The control flap on each wing of a foam drone turns on flexible film instead of pins. This part is the film on the upper side; a second film, 0.05 mm thick, comes up from below and is stuck to it in the gap.

- Wing and flap tops are level at the hinge, with a 1.5 mm gap between them.
- The flap is 520.5 mm long and reaches 46 mm behind the wing's rear face. Its ends run with the airflow, and the hinge line is swept back 14.4 degrees.
- Movement: 20 degrees up and down.
- The pushrod pushes and pulls with up to 53 N, at one place along the flap: the servo gives 0.5 N m on a 12 mm arm, which has turned 38 degrees at full movement.
- One shape must serve left and right.
- Sun, rain and cloud. Eight a year.

Film bent 20 degrees over a 1.5 mm gap has a radius of 1.5 / 0.35 = 4.3 mm. I take 0.05 mm PET. With the second film stuck to it the hinge is about 0.1 mm thick, and its surface stretches 0.05 / 4.3 = 1.2 per cent, which PET stands again and again.

Strength is no difficulty. The film is stretched when the pushrod pushes. If only 50 mm of the length took its 53 N, this film alone would see 53 / (50 x 0.05) = 21 MPa.

The strip is 32 mm wide: 14 mm on the wing, 1.5 mm over the gap and 16.5 mm on the flap, so the glue spreads the pull over soft foam. It is as long as the flap, and its ends are cut at the same slant, so no corner sticks out into the airflow. Being flat, it is turned over for the other wing. It is laser-cut from sheet, which needs no tool.

The model, in build123d:

```python
"""Hinge tape."""

import math
from functools import cache
from build123d import *

ADD = Mode.ADD


def cos(degrees):
    return math.cos(math.radians(degrees))


def tan(degrees):
    return math.tan(math.radians(degrees))


ROOT_X, PLY = 200, 3
WING_X = ROOT_X + PLY
WING_ROWS = [(WING_X, -243, -718), (440, -370, -740), (1045, -693, -895)]  # x, leading edge, trailing edge
(KINK_X, KINK_LEAD, KINK_TRAIL), (END_X, END_LEAD, END_TRAIL) = WING_ROWS[1:]
TRAIL_SWEEP = math.degrees(math.atan2(KINK_TRAIL - END_TRAIL, END_X - KINK_X))
ELEVON_X = (510, 1022)
HINGE_LENGTH = (ELEVON_X[1] - ELEVON_X[0]) / cos(TRAIL_SWEEP)
TAPE_FORE = 14
TAPE_AFT = 18
TAPE_T = 0.05


def outline(points, r=0):
    """A polygon with its corners rounded to r, or to a corner's own third number."""
    turning = sum(a[0] * b[1] - a[1] * b[0] for a, b in zip(points, [*points[1:], points[0]]))
    with BuildSketch() as s:
        Polygon(*[p[:2] for p in points[::1 if turning > 0 else -1]], align=None)
        for p in points:
            if radius := (p[2] if len(p) > 2 else r):
                fillet(s.vertices().sort_by_distance((*p[:2], 0))[0], radius)
    return s.sketch


def extrude_z(sketch, z0, z1, mode=ADD):
    extrude(Plane.XY.offset(z0) * sketch, z1 - z0, dir=(0, 0, 1), mode=mode)


def hinge_strip(fore, aft):
    """A strip along the hinge whose ends run with the airflow."""
    ends = lambda y: [(x - y * tan(TRAIL_SWEEP), y) for x in (4, HINGE_LENGTH - 4)]
    return outline(ends(fore) + ends(aft)[::-1])


@cache
def make_hinge_tape():
    # Two tapes, stuck together in the gap, are the hinge: routed foam keeps no web
    with BuildPart() as tape:
        extrude_z(hinge_strip(TAPE_FORE, -TAPE_AFT), -TAPE_T / 2, TAPE_T / 2)
    return tape.part


result = make_hinge_tape()
```
